A folding arm needs a disc at its elbow for a parking brake to press on. The disc lies on the flat top of a 90 mm wide steel beam and turns with it; a steel boss 57.8 mm in diameter, on the elbow axis, comes up through it, and beam, boss and disc become one weldment. From above, a round lining of 32 mm presses on the disc at 88 mm from the axis with up to 2.64 kN and holds 93 Nm. The lining also drags lightly all the time and gives off dust. The beam can stand at any angle to the brake, so the lining may press where nothing lies under the disc.

The lining reaches 104 mm from the axis, so a 212 mm disc carries all of it with 2 mm to spare.

Thickness follows from the overhang. With the brake beside the beam, 2.64 kN acts 43 mm outside the beam's edge. Spread over about 118 mm of width, that bends 8 mm plate to about 90 MPa, well within S355, which also welds to the beam and boss.

The blank is laser-cut and then faced, to give the lining a flat track. The 58 mm bore slips over the boss with 0.2 mm of play and centres the disc for welding. Each face has a shallow V-groove, 0.8 mm deep at 172 mm diameter; the upper one runs under the lining and gathers its dust. The ring has no outlet, so it must be vacuumed out from time to time; an air jet would only send the dust into the air people breathe. The track is masked when the beam is painted.

The model, in CadQuery:

```python
"""Elbow brake disc."""

import cadquery as cq

DISC_D = 212
DISC_T = 8
DISC_RING_D = 172
DISC_RING_DEEP = 0.8
ELBOW_NECK_D = 58
BOSS_D = ELBOW_NECK_D - 0.2


def brake_disc(seat):
    """A disc with a ring groove in each face; the upper one gathers the lining's dust."""
    disc = (
        cq.Workplane("XY")
        .circle(DISC_D / 2)
        .circle((seat + 0.2) / 2)
        .extrude(DISC_T)
        .edges("%CIRCLE")
        .chamfer(0.5)
    )
    for z, inward in ((0, 1), (DISC_T, -1)):
        groove = (
            cq.Workplane("XZ")
            .polyline([
                (DISC_RING_D / 2 - DISC_RING_DEEP, z),
                (DISC_RING_D / 2, z + inward * DISC_RING_DEEP),
                (DISC_RING_D / 2 + DISC_RING_DEEP, z),
            ])
            .close()
            .revolve(360, (0, 0), (0, 1))
        )
        disc = disc.cut(groove)
    return disc


result = brake_disc(BOSS_D)
```
